Wet fingers press four keys in a row on a mower's control panel, and no rain may get past them to the switches below. With z 0 at the underside of the panel's 2.2 mm roof, the roof has openings of 9.1 × 9.6 mm at a pitch of 12.7 mm, inside a fence of 53.1 × 15.4 mm. A rigid frame with windows of 10.6 × 11 mm holds the part up from z −0.8, and the switches' tops stand at z −2.3 and click after 0.25 mm. Each mower has two such rows, so 40,000 are needed a year.

Four separate keys would need four seals. One silicone mat makes keys and seal in a single pressing, and stays soft in sun and cold.

The mat is 1 mm thick where the frame holds it. The frame leaves only 0.8 mm, so the rubber is squeezed by a fifth all round every key, also on the 2.1 mm bars between them.

Each key hangs in a web 0.5 mm thick and about 1 mm wide. To click the switch it travels 0.3 + 0.25 = 0.55 mm, which stretches the web by some 14 %, little for silicone. A 4 mm pip ends at z −2, 0.3 mm above the switch, so the squeezed mat doesn't press it by itself.

The keys are 8.5 × 9 mm, with 0.3 mm of air on each side in the roof. They stand 1.2 mm proud so that a finger finds them, and taper by 2° for the mould.

The model, in CadQuery:

```python
"""Keypad. Each key hangs in a thin web, and its pip ends just over its switch, which clicks after 0.25."""

import math
import cadquery as cq

CONSOLE_W = 17.5
CONSOLE_WALL = 2.2
KEY_PITCH = 12.7
KEY_SIZE = (8.5, 9)
KEY_PROUD = 1.2
KEY_WEB = (10.6, 11)
KEY_LAND = 2
MAT_T = 1
KEY_SWITCH = 5
KEY_GAP = 0.3
PANEL_BOARD_W = 6.4


def tan(degrees):
    return math.tan(math.radians(degrees))


def peg(d, z0, z1, draft=0.0):
    """A round post or hole, d across at z0, that narrows toward z1 by the draft."""
    height = abs(z1 - z0)
    direction = cq.Vector(0, 0, 1 if z1 > z0 else -1)
    cone = cq.Solid.makeCone(d / 2, d / 2 - height * tan(draft), height, cq.Vector(0, 0, z0), direction)
    return cq.Workplane(obj=cone)


def pad(length, width, radius, z0, z1, draft=0.0):
    """A rectangle with round corners, from z0 up to z1, that narrows upward by the draft."""
    outline = cq.Sketch().rect(length, width).vertices().fillet(radius)
    return cq.Workplane("XY", origin=(0, 0, z0)).placeSketch(outline).extrude(z1 - z0, taper=draft)


KEYS = [(k - 1.5) * KEY_PITCH for k in range(4)]
CONSOLE_ROOF, KEY_MAT = CONSOLE_W - CONSOLE_WALL, (KEYS[-1] - KEYS[0] + KEY_WEB[0] + 2 * KEY_LAND, KEY_WEB[1] + 2 * KEY_LAND)

web = pad(*KEY_WEB, 2, -MAT_T, -0.5)
key = (
    pad(*KEY_SIZE, 1.5, -MAT_T, 0)
    .union(pad(*KEY_SIZE, 1.5, 0, CONSOLE_WALL + KEY_PROUD, 2))
    .union(peg(4, -MAT_T, PANEL_BOARD_W + 1.6 + KEY_SWITCH + KEY_GAP - CONSOLE_ROOF, 3))
)

result = pad(*KEY_MAT, 2, -MAT_T, 0)
for x in KEYS:
    result = result.cut(web.translate((x, 0, 0))).union(key.translate((x, 0, 0)))
```
